Rubber mounts and radiator feet need something solid to bolt to on the folded cross beams of our generator set. Design that seat.

It stands on a beam of 6 mm sheet whose top is flat over 132 mm of its width. The beam has no holes for the bolts, and nobody can get a nut under it. Two kinds of foot must fit the same seat:

- a mount's foot, 176 mm long and 106 mm wide, whose bolts reach 14 mm below it;
- a radiator's foot, 180 x 110 mm, whose bolts reach 13 mm below it.

Both use two M12 bolts, 140 mm apart along the beam. A mount brings up to 800 kg, with shaking from the engine and jolts on the road. Six mounts and two radiator feet make eight seats in a set, so 960 a year.

The bolts must hold in the seat itself, since there is no access for nuts. Tapping the beam would give an M12 thread only 6 / 1.75 = 3.4 turns. A separate pad of 15 mm S235 gives the mount's bolts 14 mm, or 8 turns.

The 15 mm also has to swallow the bolts. The longest reach is 14 mm, so 1 mm is left before they would touch the closed beam below and go tight without clamping.

The pad measures 180 x 110 mm, which supports the whole radiator foot and the slightly smaller mount foot. On the beam's 132 mm flat it leaves 11 mm on each side for a fillet weld. The corners have an 8 mm radius.

It is laser-cut, then tapped M12 right through at 140 mm centres. The pattern is symmetrical, so it cannot be welded on the wrong way round.

The model, in CadQuery:

```python
"""Mount pad."""

import cadquery as cq

PAD_T = 15
PAD_W = 110
PAD_L = 180
PAD_R = 8
PAD_PITCH = 140

result = (
    cq.Workplane("XY")
    .rect(PAD_W, PAD_L)
    .extrude(PAD_T)
    .edges("|Z")
    .fillet(PAD_R)
    .faces(">Z")
    .workplane(origin=(0, 0, PAD_T))
    .rarray(1, PAD_PITCH, 1, 2)
    .hole(12)
)
```
